- Holds a safety laser scanner upside down behind the skirt of a driverless truck, so that it looks out underneath.
- Datum: the inner face of the upright steel wall that carries the part. The scanner's axis is 48 mm from it.
- Scanner: 80 mm deep, 90 mm wide, 0.5 kg, with two M5 threads, 10 mm deep, 25 mm to either side of its axis, along the wall.
- The scanner's mounting face lies 143 mm above the floor; the skirt ends at 88 mm.
- Screws are put in from above, so that side must stay open.
- Load: the scanner's weight, shocks from floor joints, and a knock by hand.
- Three on each truck, 90 a year.

A small shelf is enough: a flat S355 plate, 73 x 90 mm and 6 mm thick, laser cut and drilled. Its straight edge is welded to the wall, which gives a 90 mm seam for half a kilogram. No bend is needed.

Two 5.5 mm holes, 50 mm apart, take the scanner's screws. With M5 x 12 screws, 6 mm of thread goes into the scanner, well short of the bottom of its 10 mm holes.

The plate ends 25 mm beyond the scanner's axis, so each screw head has metal all round it. The two free corners are rounded to 10 mm.

The part in CadQuery (millimetres):

```python
"""Scanner hanger. The origin lies on the scanner's axis, in the plate's underside, against which the scanner hangs; the wall's inner face is at x = -48."""

import cadquery as cq

SKIN = 6
SCANNER_SCREWS = (-25, 25)
LOW_SCANNER_OUT = 48
CLEAR = {3: 3.4, 4: 4.5, 5: 5.5, 6: 6.6, 8: 9, 10: 11, 12: 13.5, 16: 17.5, 24: 26}  # ISO 273 medium

hanger = (
    cq.Workplane("XY")
    .polyline([(-LOW_SCANNER_OUT, -45), (25, -45), (25, 45), (-LOW_SCANNER_OUT, 45)])
    .close()
    .extrude(SKIN)
    .edges("|Z and >X")
    .fillet(10)
    .cut(
        cq.Workplane("XY")
        .pushPoints([(0, y) for y in SCANNER_SCREWS])
        .circle(CLEAR[5] / 2)
        .extrude(SKIN)
    )
)

result = hanger
```
